Three spacers hold a bearing plate parallel to a machine's main plate, with a winch drum between them.

- The facing sides of the two plates are 235 mm apart.
- The spacers stand 294 mm from the drum's axis, and the drum's flanges have a radius of 260 mm.
- Each plate has a 17.5 mm hole on the spacer's axis. An M16 × 35 screw comes through 12 mm of plate at one end and 8 mm at the other.
- A roller arm swings on one of the three, on two bronze bushes of 40 mm bore. Make all three alike.
- A snagged rope can push the bearing plate sideways with 30 kN. Count on an equal share for each.

36 a year, in a damp engine bay.

The swinging arm fixes the diameter. I turn all three from C45 to 39.94 mm, a running fit in the 40 mm bushes. At 294 mm from the drum's axis that leaves 14 mm to the flanges.

Sideways load bends each bar like a column held at both ends: 10 kN × 235 / 2 mm = 1.18 kN m. On 6,100 mm³, less the thread's bore, this is 193 MPa, which C45 bears.

The length is 235 mm with both faces turned square, because the faces set the plates parallel. There are no shoulders or flats, so the arm's bushes slide on from either end. The screws reach 23 and 27 mm into the bar, so both M16 threads are 30 mm deep. The joints depend on screw preload over a 40 mm face, and under the full 30 kN they gape at one edge. That needs a proof load on the first machine.

The part in build123d (millimetres):

```python
"""Tie bar."""

from math import radians, tan
from build123d import *

TUBE = 30
TOWER_X = 57
BAY_X = TOWER_X + TUBE
SPINE = 8
SPINE_X = BAY_X - SPINE
BEARING_PLATE_X = -168
BEARING_PLATE = 12
TIE_D = 40
TIE_X = BEARING_PLATE_X + BEARING_PLATE
TIE_LENGTH = SPINE_X - TIE_X
PITCH = {4: 0.7, 5: 0.8, 6: 1, 8: 1.25, 10: 1.5, 12: 1.75, 16: 2, 18: 1, 20: 2.5, 22: 1.5, 60: 2}
CUT = Mode.SUBTRACT


def outline(corners):
    """A polygon; a third number rounds that corner."""
    with BuildSketch() as sketch:
        Polygon(*[corner[:2] for corner in corners], align=None)
        for corner in corners:
            if len(corner) == 3 and corner[2]:
                fillet(sketch.vertices().sort_by_distance((*corner[:2], 0))[0], corner[2])
    return sketch.sketch


def turned(profile, mode=Mode.ADD):
    revolve(Plane.XZ * outline(profile), Axis.Z, mode=mode)


def stepped(steps, bores=(), edge=0.5):
    """A turned profile from (diameter, from, to) steps outside and inside, with its four ends chamfered."""
    def side(run, way):
        points = [(d / 2, z) for d, start, end in run for z in (start, end)]
        (r0, z0), (r1, z1) = points[0], points[-1]
        return [(r0 - way * edge, z0), (r0, z0 + edge), *points[1:-1], (r1, z1 - edge), (r1 - way * edge, z1)]
    return side(steps, 1) + (side(bores, -1)[::-1] if bores else [(0, steps[-1][2]), (0, steps[0][1])])


def blind_thread(d, face, way, depth):
    """A tapped hole on the axis, with the tap drill's run-on and point."""
    core, run_on = (d - PITCH[d]) / 2, depth + 3 * PITCH[d]
    turned([(r, face + way * z) for r, z in [(0, 0), (d / 2, 0), (d / 2, depth), (core, depth), (core, run_on), (0, run_on + core * tan(radians(20)))]], CUT)


def tapped_bar(*steps, thread=16):
    length = steps[-1][2]
    with BuildPart() as bar:
        turned(stepped(steps, edge=1))
        blind_thread(thread, 0, 1, 30)
        blind_thread(thread, length, -1, 30)
    return bar.part


result = tapped_bar((TIE_D - 0.06, 0, TIE_LENGTH))
```
